A walking treadmill's endless belt, 564 mm wide, runs round two rollers, and this is the body of each. The belt's inner face passes 50 mm above the roller's axis, level with the deck. A hub enters each end with a plug 91.6 mm in diameter and 18 mm long, and needs another 36 mm outside the tube; the forks that carry the axle stand 668 mm apart. The driven roller passes 40 N m at its peak, and a 130 kg patient may step right over either one. The belt has no side guides and must stay centred by itself. The clinic is dry. Forty are needed a year.

The belt's height fixes the outside at 100 mm and the hub plugs fix the bore at 92, which leaves a 4 mm wall. That is ample: 1,300 N in the middle of a 640 mm span gives 208 N m, or about 7 MPa. Plain S235 tube therefore serves, and it welds well to the hubs.

The real question is tracking. A flat belt climbs toward the larger diameter, so the tube is crowned. The middle 290 mm stays cylindrical at 100, and each end tapers over 145 mm to 99. The tapers are straight, so a lathe cuts them in simple passes, and the wall is still 3.5 mm at its thinnest.

The length of 580 mm leaves 8 mm beyond each edge of the belt, and room for both hubs between the forks.

The model, in OpenSCAD:

```openscad
// Roller tube.

$fn = 180;

ROLLER_D = 100;
ROLLER_WALL = 4;
ROLLER_L = 580;
CROWN = 1;      // each end of a roller tapers by so much on the diameter, which centres the belt
CROWN_L = 145;

bore = ROLLER_D - 2 * ROLLER_WALL;
end = ROLLER_D - CROWN;

// Revolves corners [diameter, z] about Z.
module lathe(profile) {
    rotate_extrude()
        polygon([for (c = profile) [c[0] / 2, c[1]]]);
}

lathe([
    [bore, 0],
    [end, 0],
    [ROLLER_D, CROWN_L],
    [ROLLER_D, ROLLER_L - CROWN_L],
    [end, ROLLER_L],
    [bore, ROLLER_L]
]);
```
